Behind a robot's shoulder is a hand hole, closed by a flat aluminium cover. The joint between them needs a seal.
- Cover: 112 × 92 mm, 3 mm thick, corners R6.
- Opening in the casting: 84 × 68 mm, corners R12, on the same centre.
- Six M4 screws at x = ±49 and y = −36, 0 and 36 from that centre.
- Both faces are flat; the casting's is milled.
- Coolant mist, oil and grinding dust outside, grease inside; IP54 is the aim.
- The cover comes off for service and goes back with the same seal.
- 300 a year.

Liquid sealant would have to be scraped off at every service, so I use a loose flat gasket. NBR stands oil, grease and coolant.

The sheet is 1 mm thick and meant to be squeezed to 0.8 mm. That takes up small unevenness, but with only six screws it would bow the 3 mm cover too much along the top and bottom, so the gasket has holes for eight. The gasket follows the cover's outline and the opening, which leaves a band 14 mm wide at the sides and 12 mm at top and bottom. Six of the 4.5 mm screw holes lie in the middle of the side bands, with 4.75 mm of rubber on either side. The other two, at x = 0 and y = ±40, have 3.75 mm outside them and 4.5 mm inside, where the band bulges 0.75 mm into the opening. So they don't tear out when the gasket is handled.

The weak places are the top and bottom edges, where six screws would leave 98 mm between them. NBR of 60 Shore A (E about 4 MPa) takes at least 0.8 MPa to squeeze by a fifth, which is 9.6 N per mm of a 12 mm band. Half the cover, 46 × 3 mm, would bow 5 × 9.6 × 98⁴ / (384 × 70,000 × 103.5) = 1.6 mm under that, or 0.3 mm with its ends held from tilting, and the squeeze is only 0.2 mm. So the middle of both edges would be left with little or no squeeze, and the gasket couldn't be relied on for IP54.

That is why the gasket has a hole for an M4 screw in the middle of each of these edges. I ask the casting's designer for two more 10 mm bosses at x = 0 and y = ±40, tapped M4 and 8 mm deep, and the cover's designer for two more 4.5 mm holes there. The seal depends on both. With 49 mm between screws the same load bows the cover by only 0.02 to 0.1 mm, which leaves at least half the squeeze. Rubber that grips both faces presses harder and bows it more, so a splash test should look there first.

A steel-rule die cuts outline, window and holes in one stroke, and it is cheap enough for 300 a year.

CAD program (build123d, mm):

```python
"""Turret gasket."""

import math
from build123d import *

STOCK = 2
GASKET_SHEET = 1
PITCH = {3: 0.5, 4: 0.7, 5: 0.8, 6: 1, 8: 1.25, 12: 1.75}
CLEARANCE = {3: 3.4, 4: 4.5, 5: 5.5, 6: 6.6, 8: 9}
DRILL_POINT = 140
SLOT_TRAVEL = 4
HATCH_SIZE = (112, 92)
HATCH_OPENING = (84, 68)
HATCH_SCREWS = [(x, y) for x in (-49, 49) for y in (-36, 0, 36)] + [(0, -40), (0, 40)]  # the last two keep the cover from bowing off the top and bottom bands
WAY = {"+X": (1, 0, 0), "-X": (-1, 0, 0), "+Y": (0, 1, 0), "-Y": (0, -1, 0), "+Z": (0, 0, 1), "-Z": (0, 0, -1)}


def unit(way):
    return Vector(WAY[way]) if isinstance(way, str) else Vector(way).normalized()


def across(axis, level):
    """The sketch plane across an axis; its u and v are the other two axes, in alphabetical order."""
    return {"X": Plane.YZ.offset(level), "Y": Plane.XZ.offset(-level), "Z": Plane.XY.offset(level)}[axis]


def facing(point, out, side=None):
    """The place whose z points the way out."""
    z = unit(out)
    return Location(Plane(point, x_dir=unit(side or ("+Y" if abs(z.X) > 0.9 else "+X")), z_dir=z))


def wrap(circles, inset=0):
    """The outline drawn round circles (u, v, r), anticlockwise; a negative radius bends it inward."""
    circles = [(u, v, r - inset) for u, v, r in circles]
    runs = []
    for (u0, v0, r0), (u1, v1, r1) in zip(circles, circles[1:] + circles[:1]):
        heading = math.atan2(v1 - v0, u1 - u0) + math.asin((r0 - r1) / math.hypot(u1 - u0, v1 - v0))
        right = Vector(math.sin(heading), -math.cos(heading))
        runs.append((Vector(u0, v0) + right * r0, Vector(u1, v1) + right * r1))
    edges = []
    for (a, b), (c, _) in zip(runs, runs[1:] + runs[:1]):
        edges.append(Edge.make_line(a, b))
        if (c - b).length > 1e-6:
            edges.append(Edge.make_tangent_arc(b, (b - a).normalized(), c))
    return Face(Wire(edges))


def rounded(corners, inset=0):
    """The polygon through corners (u, v, radius), anticlockwise."""
    circles = []
    for before, (u, v, r), after in zip(corners[-1:] + corners[:-1], corners, corners[1:] + corners[:1]):
        here = Vector(u, v)
        a, b = (here - Vector(before[:2])).normalized(), (Vector(after[:2]) - here).normalized()
        inward = Vector(-a.Y - b.Y, a.X + b.X) / (1 + a.dot(b))
        r = math.copysign(1, a.cross(b).Z) * r
        r = max(r - inset, 1) if r > 0 else r - inset if r else 0
        circles.append((*tuple(here + inward * (inset + r))[:2], r))
    return wrap(circles)


def oblong(u0, u1, v0, v1, r=0):
    return rounded([(u0, v0, r), (u1, v0, r), (u1, v1, r), (u0, v1, r)])


def centred(size, r=0):
    return oblong(-size[0] / 2, size[0] / 2, -size[1] / 2, size[1] / 2, r)


def disc(d, at=(0, 0)):
    return Pos(*at) * Face(Wire.make_circle(d / 2))


def prism(face, axis, a, b, draft=0):
    """A face drawn from level a to level b along an axis, narrowing by the draft."""
    solid = Solid.extrude_taper(face, Vector(0, 0, abs(b - a)), draft) if draft else Solid.extrude(face, Vector(0, 0, abs(b - a)))
    return across(axis, a) * (solid if (b > a) != (axis == "Y") else solid.mirror(Plane.XY))


def broken(profile):
    """A turned outline (r, z, chamfer) as plain points."""
    points = []
    for before, corner, after in zip(profile[-1:] + profile[:-1], profile, profile[1:] + profile[:1]):
        here = Vector(corner[:2])
        sides = (before, after) if corner[2:] else ()
        points += [tuple(here + (Vector(p[:2]) - here).normalized() * corner[2])[:2] for p in sides] or [corner]
    return points


def spun(profile):
    return Solid.revolve(Face(Wire.make_polygon([(r, 0, z) for r, z in broken(profile)])), 360, Axis.Z)


def pilot_size(holes):
    return round(holes.d - PITCH[holes.d], 2) if holes.kind.startswith("tap") else round(holes.d - 0.2, 1)


def pilot_depth(holes):
    return holes.depth + (2 * PITCH[holes.d] if holes.kind == "tap" else 1)


def hole_shapes(holes):
    r, depth, lead = holes.d / 2, holes.depth, holes.lead
    if holes.kind == "mark":
        start, end = map(Vector, holes.points)
        return [facing(start, holes.out, end - start) * prism(wrap([(0, 0, r), ((end - start).length, 0, r)]), "Z", -depth, STOCK)]
    outline = [(0, 0), (r + lead, 0), (r, -lead), (r, -depth)] if lead else [(0, 0), (r, 0), (r, -depth)]
    if holes.kind in ("tap", "ream"):
        small, deep = pilot_size(holes) / 2, pilot_depth(holes)
        outline += [(small, -depth), (small, -deep), (0, -deep - small / math.tan(math.radians(DRILL_POINT / 2)))]
    else:
        outline = [(0, 0), (r, 0), (0, -r)] if holes.kind == "sink" else outline + [(0, -depth)]
    tool = spun(outline)
    return [facing(point, holes.out) * tool for point in holes.points]


def drill(sets):
    for holes in sets:
        add(hole_shapes(holes), mode=Mode.SUBTRACT)


def flat_piece(outline, thickness, rounds=(), slots=(), windows=(), holes=()):
    """rounds: (diameter, centres); slots: (width, centres), along y."""
    with BuildPart() as piece:
        with BuildSketch():
            add(outline)
            for window in windows:
                add(window, mode=Mode.SUBTRACT)
            for d, centres in rounds:
                with Locations(*centres):
                    Circle(d / 2, mode=Mode.SUBTRACT)
            for width, centres in slots:
                with Locations(*centres):
                    SlotCenterToCenter(SLOT_TRAVEL, width, rotation=90, mode=Mode.SUBTRACT)
        extrude(amount=thickness)
        drill(holes)
    return piece.part


outline = centred(HATCH_SIZE, 6)
window = centred(HATCH_OPENING, 12)
screw = 4
screws = HATCH_SCREWS

lands = [disc(CLEARANCE[screw] + 9, at) for at in screws]

result = flat_piece(outline, GASKET_SHEET, [(CLEARANCE[screw], screws)], windows=[max((window - lands).faces(), key=lambda f: f.area)])
```
